Two flat uprights, 156 mm apart inside, carry a radio on the back of a mobile robot, and two identical cross pieces tie their feet to the hull; 200 pieces are needed a year. From the middle of the hull's flat top, each piece meets M6 nuts at 55 mm to either side, and each upright has 6.6 mm holes 10 and 30 mm above that top. If someone pulls sideways with 200 N at the uprights' upper end, 415 mm up, each cross piece takes half of the 83 N m.

The piece is a length of 20 × 40 mm flat bar in 6061-T6, sawn to 156 mm, then drilled and tapped. A bent bracket would save weight, but would need nuts inside it and would give at its bends.

The 40 mm height makes a stiff corner. Each end takes 21 N m, and the upper screw, 30 mm above the upright's lower edge, holds that with about 0.7 kN, light for M6. The ends are tapped 12 mm deep.

Two 6.6 mm holes run down through the full height for long M6 screws into the hull's nuts. When the bar is tipped about one end, the far screw works at 133 mm, so 42 N m pulls on it with about 0.3 kN. The drilled ends stop 3 mm short of these holes, so screws from the two directions don't meet.

CAD program (CadQuery, mm):

```python
"""Foot bar."""

import cadquery as cq

SIDES = (-1, 1)  # right, left
PITCH = {1.6: 0.35, 2: 0.4, 3: 0.5, 4: 0.7, 5: 0.8, 6: 1, 8: 1.25}  # ISO metric coarse
CORE = {3: 2.5, 4: 3.3, 5: 4.2, 6: 5, 8: 6.8}  # tap drills
CLEAR = {1.6: 1.8, 3: 3.4, 4: 4.5, 5: 5.5, 6: 6.6, 8: 9}  # ISO 273 medium
UPRIGHT_X = 78
FOOT_BAR = (20, 40)
FOOT_BOLT_X = 55
FOOT_SCREW_Z = (10, 30)


def tapped(x, size, length):
    """A blind tapped hole on the X axis, going in from x towards the origin."""
    d, depth = CORE[size], length + 3 * PITCH[size]
    return (
        cq.Workplane("XY")
        .polyline([
            (x, 0),
            (x, size / 2),
            (x - length, size / 2),
            (x - length, d / 2),
            (x - depth, d / 2),
            (x - depth - 0.3 * d, 0),
        ])
        .close()
        .revolve(360, (0, 0, 0), (1, 0, 0))
    )


bar = (
    cq.Workplane("XY")
    .box(2 * UPRIGHT_X, *FOOT_BAR, centered=(True, True, False))
    .faces(">Z")
    .workplane(origin=(0, 0, FOOT_BAR[1]))
    .pushPoints([(s * FOOT_BOLT_X, 0) for s in SIDES])
    .hole(CLEAR[6])
)

screw_hole = tapped(UPRIGHT_X, 6, 12)
for z in FOOT_SCREW_Z:
    left = screw_hole.translate((0, 0, z))
    bar = bar.cut(left).cut(left.mirror("YZ"))

result = bar
```
